This is the first reduction gear in a toy robot's wheel drive. It turns freely on a 3 mm steel axle that itself turns more slowly in the same direction. All teeth are module 0.5, 20°.

Positions along the axle count from the flange of the axle's eyelet, 5.6 across, at 0:

- motor pinion: 8 teeth, profile shift +0.3, 14.6 from the axle, from −1.7 to 1.9
- driven gear: 44 teeth, 15.5 from the axle, from 2.1 to 3.7
- next gear on the same axle: its face at 5.8
- two idler shafts, 3.4 across, 15.5 from the axle, beside the pinion's plane

The gear runs at about 1,150 rpm and carries up to 15 mN m when a wheel is held. It is open to household dust and gets no oil after assembly. Quantity: 60,000 a year.

The two centre distances settle the teeth: 50 to meet the pinion and 18 to meet the 44-tooth gear. At 50 teeth the tips reach 13 mm and pass the idler shafts with 0.8 mm to spare.

Both rows are one acetal moulding, which runs dry on steel. The bore is 3.2 mm, loose on the axle. The large wheel is 1.6 mm wide and the small one 3.8 mm, so the gear is 5.5 mm long and has 0.3 mm of end play in its space.

At 15 mN m the small teeth carry 15 / 4.5 = 3.3 N, or about 13 MPa over the 1.6 mm where they mesh.

A low hub, 6.2 mm across and 0.1 mm high, is all that touches the eyelet's flange. The gate sits beside it, set back from the rubbing face. Both rows of teeth lie in one mould half, which keeps them concentric.

CAD program (FreeCAD, mm):

```python
"""White gear."""

import FreeCAD as App
import Part
from FreeCAD import Vector
from math import acos, cos, degrees, pi, radians, sin, tan


def polar(radius, angle):
    return Vector(radius * cos(radians(angle)), radius * sin(radians(angle)), 0)


LEAD = 0.3                                   # lead-in of bores and pins
MODULE, PRESSURE, THINNING = 0.5, 20, 0.05
Z_WHITE = 50
Z_SMALL = 18
FACE, WEB_RECESS = 1.6, 0.25
AXLE_D = 3
END_PLAY = 0.1
WHITE_L = 5.5
HUB_D = 6.2


def pitch_radius(z):
    return MODULE * z / 2


def root_radius(z):
    return pitch_radius(z) - MODULE * 1.25


def tip_radius(z):
    return pitch_radius(z) + MODULE


def teeth(z):
    """An involute spur gear with a tooth on +x."""
    alpha, pitch = radians(PRESSURE), pitch_radius(z)
    base, root, tip = pitch * cos(alpha), root_radius(z), tip_radius(z)
    thickness = MODULE * pi / 2 - THINNING

    def flank(radius, side, tooth):
        roll = acos(min(base / radius, 1))
        half = thickness / (2 * pitch) + tan(alpha) - alpha - (tan(roll) - roll)
        return polar(radius, 360 * tooth / z + side * degrees(half))

    low = base if base > root + 0.05 else root
    middle = (low + tip) / 2
    edges = []
    for k in range(z):
        if low > root:
            edges.append(Part.makeLine(flank(root, -1, k), flank(low, -1, k)))
        edges.append(Part.Arc(*[flank(r, -1, k) for r in (low, middle, tip)]).toShape())
        edges.append(Part.makeLine(flank(tip, -1, k), flank(tip, 1, k)))
        edges.append(Part.Arc(*[flank(r, 1, k) for r in (tip, middle, low)]).toShape())
        if low > root:
            edges.append(Part.makeLine(flank(low, 1, k), flank(root, 1, k)))
        edges.append(Part.makeLine(flank(root, 1, k), flank(root, -1, (k + 1) % z)))
    return Part.Face(Part.Wire(edges))


def toothed(z, z0, z1, hub=0):
    """A toothed wheel; with a hub diameter its web is recessed."""
    wheel = teeth(z).extrude(Vector(0, 0, z1 - z0))
    wheel.translate(Vector(0, 0, z0))
    for level, way in ((z0, 1), (z1, -1)) if hub else ():
        inner, outer = hub / 2, root_radius(z) - 1.3
        start, direction = Vector(0, 0, level), Vector(0, 0, way)
        recess = Part.makeCone(outer, outer - WEB_RECESS, WEB_RECESS, start, direction)
        core = Part.makeCone(inner, inner + WEB_RECESS, WEB_RECESS, start, direction)
        wheel = wheel.cut(recess.cut(core))
    return wheel


def make_white_gear():
    part = toothed(Z_WHITE, END_PLAY, END_PLAY + FACE, hub=11)
    part = part.fuse(toothed(Z_SMALL, END_PLAY + FACE, WHITE_L))
    part = part.fuse(Part.makeCylinder(HUB_D / 2, END_PLAY)).removeSplitter()

    radius = (AXLE_D + 0.2) / 2              # runs loose on the middle axle
    part = part.cut(Part.makeCylinder(radius, WHITE_L))
    return part.cut(Part.makeCone(radius, radius + LEAD, LEAD, Vector(0, 0, WHITE_L - LEAD)))


result = make_white_gear()
Part.show(result)
```
